A basin mixer is held down by one M8 stud, and this part takes the nut's 2 kN to the basin's underside through a rubber washer. Seen from the tap's axis, the stud stands at (0, 10.5) mm and two hoses at (±8, -3) mm, with 11 mm braid and 12 mm ferrules, all in a hole of up to 35 mm that may lie 1.25 mm off centre. The fitter works from below with the hoses already in place, in a space that can be damp; 20,000 a year.

The plate must bridge the hole at the stud yet go on round two hoses, so it is a disc with one side open. At 48 mm across it still bears on 5 mm of rim when the hole is off centre. The 31 mm slot lets the hoses in from the side.

A rounded boss keeps metal round the 8.5 mm stud hole and clears the ferrules by 0.4 mm. Taken as a beam across the hole, the section at the stud is 14.25 mm wide. With 1 kN on each side at 18 mm, 4.76 mm plate sees about 335 MPa, and S355 steel just bears that. A 4 mm plate would see 470 MPa.

It is stamped, which suits a flat outline at this volume, then tumbled and zinc plated against damp. Corners are rounded for the die and the fitter's hands.

CAD program (CadQuery, mm):

```python
"""Horseshoe plate."""

import cadquery as cq

STUD_AT = (0, 10.5)
SHOE_D, SHOE_GAP, SHOE_BACK, SHOE_HOLE, SHOE_BOSS, SHOE_CORNER, SHOE_TIP = 48, 31, 4.5, 8.5, 18.5, 5, 2.5
SHOE_T = 4.76

gap = (
    cq.Workplane("XY")
    .center(0, SHOE_BACK - SHOE_D / 2)
    .rect(SHOE_GAP, SHOE_D)
    .extrude(SHOE_T)
    .edges("|Z")
    .fillet(SHOE_CORNER)
)
boss = cq.Workplane("XY").center(*STUD_AT).circle(SHOE_BOSS / 2).extrude(SHOE_T)

shoe = cq.Workplane("XY").circle(SHOE_D / 2).extrude(SHOE_T).cut(gap).union(boss)

# the two tips, and the two corners where the boss meets the back of the gap
shoe = (
    shoe.edges("|Z")
    .filter(lambda e: e.Center().y < -SHOE_GAP / 2 or abs(e.Center().x) < SHOE_BOSS / 2)
    .fillet(SHOE_TIP)
)

result = (
    shoe.faces(">Z")
    .workplane(origin=(0, 0, 0))
    .center(*STUD_AT)
    .hole(SHOE_HOLE)
)
```
